The carriage of a gear hobbing machine is raised and lowered by a steel Tr36x6 screw, and this nut ties the two together. The carriage has a boss 90 mm high, bored 52 mm; the nut enters from below. Round the bore's axis the boss's lower face reaches 48 mm along the machine and 38 mm across it, and can be tapped. Cutting pushes the carriage up with 6 kN and a balance cylinder adds 0.7 kN; after a crash the force can reach about 35 kN either way before a shear pin lets go (11 N m x 15 x 2π / 6 mm, with a fifth left after friction). The screw turns at up to 72 rpm, and oil runs down it. Plan for 120 a year, in two-shift use.

The nut should wear before the long screw does, and be replaceable. It is CuSn12 bronze, turned from cast bar; once the long screw is drawn, it comes out downward after two small ones.

The body fills the 90 mm boss with 0.02 mm of play, and the 12 mm flange is threaded too, so 102 mm or 17 turns engage. Their area is π x 33 x 3 x 17 = 5,290 mm²: 1.3 MPa while cutting and 6.6 MPa in a crash.

The flange bears on the boss from below, so a load that pushes the carriage down goes straight into it. Upward loads hang on two M8 screws, 36 mm either side of the axis. At 35 kN each takes 17.5 kN, 480 MPa, which a grade 8.8 screw survives. The flange then bends at 17,500 x 10 / (56 x 12² / 6) = 130 MPa, close to the bronze's yield, so it should be checked after a crash.

Two flats, 56 mm apart, keep the 92 mm flange inside the face, which reaches only 38 mm across.

The part in CadQuery (millimetres):

```python
"""Feed nut."""

import cadquery as cq

SLIP = 0.02
HOB_Z = 1128
FEED_D = 36
SCREW_CLEARANCE_D = 9


def both(half):
    return -half, half


FEED_NUT_Z, FEED_NUT_FLATS = (HOB_Z + 20, HOB_Z + 110), 56
FEED_NUT_SCREWS = [(x, 0) for x in both(36)]

flange = (
    cq.Workplane("XY", origin=(0, 0, -12))
    .circle(92 / 2)
    .pushPoints(FEED_NUT_SCREWS)
    .circle(SCREW_CLEARANCE_D / 2)
    .extrude(12)
    .intersect(cq.Workplane("XY", origin=(0, 0, -6)).box(92, FEED_NUT_FLATS, 12))
)
body = cq.Workplane("XY").circle((52 - SLIP) / 2).extrude(FEED_NUT_Z[1] - FEED_NUT_Z[0])
bore = cq.Workplane("XY", origin=(0, 0, -12)).circle(FEED_D / 2).extrude(120)

result = flange.union(body).cut(bore)
```
